The deck ties a robot's base together and carries exchangeable tops. From its centre (x sideways, y to the rear), it rests on four 20 mm posts with M8 threads at (±111, ±186), takes each top by M8 bolts at (±150, ±200) and two 8 mm dowels at (0, ±285), holds a flat plastic lid on its upper face by M4 screws at x = ±199, y = 0 and ±130, and has a light guide hung below it by M4 screws at (±75, ±309) and (±206, ±256). It must stay 25 mm inside a base 500 mm wide with points at y = ±370, ends raked 15 degrees and 85 mm corners, and leave free from above a battery strap 348 mm wide, everything from y = -32 to 170, and a fuse block 144 mm wide that reaches y = 253. One bolt may press down with 900 N; 300 a year, in dry halls.

The deck must be stiff round a large opening and hold many threads, so it is 6 mm 6061-T6 plate, milled on a vacuum table, drilled in a jig and anodised.

Its outline lies 30 mm inside the base's. The hatch is 354 mm wide from y = -45 to 172, with a 170 mm bay back to y = 260, all with 12 mm corners. Strap, board and fuses can so be reached from above.

Each top bolt lies 41 mm from a post, which keeps the bending short: 900 N x 31 mm to the post's edge on a strip 60 mm wide (360 mm³) is 78 MPa, against a yield near 275.

The post screws are countersunk, so the lid lies flat. The tops' bolts go into steel nuts pressed into 11 mm holes, as aluminium threads would wear when tops are changed. The small M4 screws thread into the plate.

CAD program (CadQuery, mm):

```python
"""Deck."""

import math
import cadquery as cq

LENGTH = 740
WIDTH = 500
RAKE, CORNER_R = 15, 85
CLEAR = {3: 3.4, 4: 4.5, 5: 5.5, 6: 6.6, 8: 9}
SINK = {4: 9, 8: 18}  # countersinks for ISO 10642
POST_X = 111
POST_Y = 186
DECK_T, DECK_INSET = 6, 30
MODULE_BOLTS, MODULE_DOWELS = (300, 400), [(0, -285), (0, 285)]  # four M8 for each top
HATCH_FRONT, HATCH, HATCH_BAY, HATCH_R = -45, (354, 172), (170, 260), 12  # over board and battery, and over the fuses: width, rear edge
LID_SCREWS = [(x, y) for x in (-199, 199) for y in (-130, 0, 130)]
DOWEL = (8, 14)
DECK_NUT = (11, 16, 5)
STRIPE_LUGS = [(75, 309), (206, 256)]


def cos(degrees):
    return math.cos(math.radians(degrees))


def tan(degrees):
    return math.tan(math.radians(degrees))


def grid(dx, dy, nx=2, ny=2):
    return [((i - (nx - 1) / 2) * dx, (j - (ny - 1) / 2) * dy) for i in range(nx) for j in range(ny)]


def nose(inset, x=0):
    """How far the raked end stands from the centre, along y."""
    return LENGTH / 2 - inset / cos(RAKE) - abs(x) * tan(RAKE)


def outline(half, front, rear, radius, thickness):
    """Six-sided plate with round corners; front and rear are (y at the point, y at the corners)."""
    return (
        cq.Workplane("XY")
        .polyline([(0, front[0]), (half, front[1]), (half, rear[1]), (0, rear[0]), (-half, rear[1]), (-half, front[1])])
        .close()
        .extrude(thickness)
        .edges("|Z and (<X or >X)")
        .fillet(radius)
    )


def plan(inset, thickness):
    """The base's outline, drawn in by inset."""
    half = WIDTH / 2 - inset
    return outline(half, (-nose(inset), -nose(inset, half)), (nose(inset), nose(inset, half)), CORNER_R - inset, thickness)


def hatch():
    """The deck's service opening."""
    (width, rear), (bay_width, bay_rear) = HATCH, HATCH_BAY
    x, bay_x = width / 2, bay_width / 2
    return (
        cq.Workplane("XY")
        .polyline([
            (-x, HATCH_FRONT), (x, HATCH_FRONT), (x, rear), (bay_x, rear),
            (bay_x, bay_rear), (-bay_x, bay_rear), (-bay_x, rear), (-x, rear),
        ])
        .close()
        .extrude(DECK_T)
        .edges("|Z")
        .fillet(HATCH_R)
    )


POSTS = grid(2 * POST_X, 2 * POST_Y)
LUGS = [p for x, y in STRIPE_LUGS for p in grid(2 * x, 2 * y)]

deck = (
    plan(DECK_INSET, DECK_T)
    .cut(hatch())
    .faces(">Z").workplane(origin=(0, 0, DECK_T))
    .pushPoints(LID_SCREWS + LUGS).hole(4)
    .pushPoints(grid(*MODULE_BOLTS)).hole(DECK_NUT[0])
    .pushPoints(MODULE_DOWELS).hole(DOWEL[0])
    .pushPoints(POSTS).cskHole(CLEAR[8], SINK[8], 90)
)

result = deck
```
